Four times on each robot, 240 times a year, a taper roller bearing in a cast fork has to be closed against dust and held in place from outside. The bearing's outer ring, 110 mm in diameter, slides in its bore and ends 13.25 mm below the fork's face; a shim of about 2 mm lies on that face, which has eight M8 threads on a 130 mm circle. Inside, the pin's end plate, 71 mm across, turns and stands up to 5 mm below the face. The cap presses the ring with 7 kN of preload, and an emergency stop raises the bearing's thrust to about 16 kN.

Thrust goes from the bearing's ring through a short collar into eight screws, 16 / 8 = 2 kN each, which M8 holds with ease. The cap is turned from C45, as every face that matters is round.

The collar is 109.8 mm across, 0.2 under the bore, so it enters freely and leaves the centring to the bearing. It reaches down 15.25 mm: the ring's 13.25 plus the 2 mm shim. Facing the shim then sets the preload, and the caps can all be alike. The collar is 7 mm wide, and inside it the cap is hollowed, which leaves 5 mm over the turning end plate.

The flange is 150 mm across and 15 mm thick. Counterbores 9 mm deep sink the screw heads and leave 6 mm under them. The outer edge is chamfered for the hands, and the cap is painted.

The model, in CadQuery:

```python
"""Link cap. z = 0 is the flange's underside, which lies on the shim, 2 mm above the fork's face; z runs outward."""

import cadquery as cq

LEAD = 1  # lead-in of seats and spigots
EDGE_BREAK = 0.5  # chamfers on cut edges
CAP_SLIP = 0.2
OUTSIDE, WIDTH = 110, 23.75
EAR_OUT, BACK = 95, 58
CAP, CAP_T = 150, 15
SCREWS, SCREW_R = 8, 65
SHIM_T = 2
CLEAR = {3: 3.4, 4: 4.5, 5: 5.5, 6: 6.6, 8: 9, 10: 11, 12: 13.5, 16: 17.5, 20: 22}
CAP_WELL = 9

r = CAP / 2
seat = (OUTSIDE - CAP_SLIP) / 2
reach = EAR_OUT + SHIM_T - BACK - WIDTH  # From the cap's flange to the bearing's cup.

cap_profile = [
    (0, -2),
    (seat - 7, -2),
    (seat - 7, -reach),
    (seat - LEAD, -reach),
    (seat, LEAD - reach),
    (seat, 0),
    (r - EDGE_BREAK, 0),
    (r, EDGE_BREAK),
    (r, CAP_T - 1.5),
    (r - 1.5, CAP_T),
    (0, CAP_T),
]

blank = cq.Workplane("XZ").polyline(cap_profile).close().revolve(360, (0, 0), (0, 1))

# screw holes
part = (
    blank.faces(">Z")
    .workplane(origin=(0, 0, CAP_T))
    .polarArray(SCREW_R, 0, 360, SCREWS)
    .cboreHole(CLEAR[8], 14, CAP_WELL)
)

result = part.faces(">Z").edges(cq.selectors.RadiusNthSelector(0)).chamfer(EDGE_BREAK)
```
